- Job: seat a centrifuge rotor on its drive head, centre it, and give the drive's two pawls something to catch. The rotor weighs 102 N and goes on and off thousands of times, without grease.
- Datum: rotor axis, z = 0 on the underside of the rotor's bowl.
- Bowl and yoke above: the bowl is 2.5 mm thick with a 38 mm hole, chamfered 0.5 mm on the underside to clear a fillet at this part's shoulder; the yoke's 38 mm bore continues up to z = 29.5. Both must be centred by this part. The yoke's hub is 59 square, its corners rounded to 74 across.
- Screws: M5 × 20 cap screws from below, heads 8.5 × 5, at radius 30 and 48°, 135°, 225° and 315°. They should enter the yoke by 11 mm.
- Drive head: a cone 35° from the axis, 46.2 across at z = −12; a 28 mm guide from z = 1 up; pawls that spring outward over a face 15° from level, whose inner edge is at z = 17.8.
- Torque goes through separate pins.
- Quantity: 500 a year.

Dry steel pawls and a dry cone rub here at every change of rotor, so wear decides the material: 420 stainless, hardened. It is turned and drilled soft, then the cone, bore, ramp, pilot and flange are ground, which takes out the distortion of hardening.

The pilot is 37.96 mm, for 0.04 mm of play in the 38 mm holes, and it rises 19 mm through bowl and yoke. Its top is the 15° ramp, climbing outward from z = 17.8.

The flange is 74 mm across, to reach the hub's corners, so the bowl is clamped between metal faces round each screw. It is 12 mm thick. Recesses 5.5 deep sink the screw heads and leave 6.5 mm under them; with the 2.5 mm bowl, 11 mm of screw is left for the yoke. The recesses are 10 mm wide and their floors have a 0.5 mm corner radius, which spares the steel a sharp corner in hardening.

The model, in FreeCAD:

```python
"""Sleeve."""

import math
import FreeCAD as App
import Part
from FreeCAD import Vector

FIT, CHAMFER = 0.04, 0.5  # the play of a pilot comes off the shaft
HUB_D = 74
LOCK_D = 38
LOW_SCREW_R = 30
LOW_PLACES = [App.Rotation(Vector(0, 0, 1), angle).multVec(Vector(LOW_SCREW_R, 0, 0))
              for angle in (48, 135, 225, 315)]  # one is out of step, so the bowl goes back as it was balanced
SLEEVE_FLANGE, SLEEVE_H, SLEEVE_BORE, SLEEVE_BLEND = 12, 19, 28, 0.5
CONE_H, CONE_ANGLE, RAMP_ANGLE = 13, 35, 15
LOW_CLEAR, LOW_SINK_D, LOW_SINK_H = 5.5, 10, 5.5


def tan(degrees):
    return math.tan(math.radians(degrees))


def rims(part, *circles):
    """The edges round the axis that have these diameters and heights."""
    return [e for e in part.Edges if isinstance(e.Curve, Part.Circle) for d, z in circles
            if abs(2 * e.Curve.Radius - d) < 0.01 and (e.Curve.Center - Vector(0, 0, z)).Length < 0.01]


bore, pilot = SLEEVE_BORE / 2, (LOCK_D - FIT) / 2
points = [(bore + CONE_H * tan(CONE_ANGLE), -SLEEVE_FLANGE), (HUB_D / 2, -SLEEVE_FLANGE), (HUB_D / 2, 0), (pilot, 0),
          (pilot, SLEEVE_H - 2 * CHAMFER), (pilot - CHAMFER, SLEEVE_H),
          (bore, SLEEVE_H - (pilot - CHAMFER - bore) * tan(RAMP_ANGLE)), (bore, CONE_H - SLEEVE_FLANGE)]
profile = Part.makePolygon([Vector(x, 0, z) for x, z in points + points[:1]])
sleeve = Part.Face(profile).revolve(Vector(0, 0, 0), Vector(0, 0, 1), 360)
sleeve = sleeve.makeFillet(SLEEVE_BLEND, rims(sleeve, (2 * pilot, 0)))
sleeve = sleeve.makeChamfer(CHAMFER, rims(sleeve, (HUB_D, -SLEEVE_FLANGE), (HUB_D, 0)))

for place in LOW_PLACES:
    base = place + Vector(0, 0, -SLEEVE_FLANGE)
    sleeve = sleeve.cut(Part.makeCylinder(LOW_SINK_D / 2, LOW_SINK_H, base))
    sleeve = sleeve.cut(Part.makeCylinder(LOW_CLEAR / 2, SLEEVE_FLANGE + 1, base))
sinks = [e for e in sleeve.Edges if isinstance(e.Curve, Part.Circle) and math.isclose(e.Curve.Radius, LOW_SINK_D / 2)
         and abs(e.Curve.Center.z - (LOW_SINK_H - SLEEVE_FLANGE)) < 0.01]
sleeve = sleeve.makeFillet(SLEEVE_BLEND, sinks)

result = sleeve
Part.show(result)
```
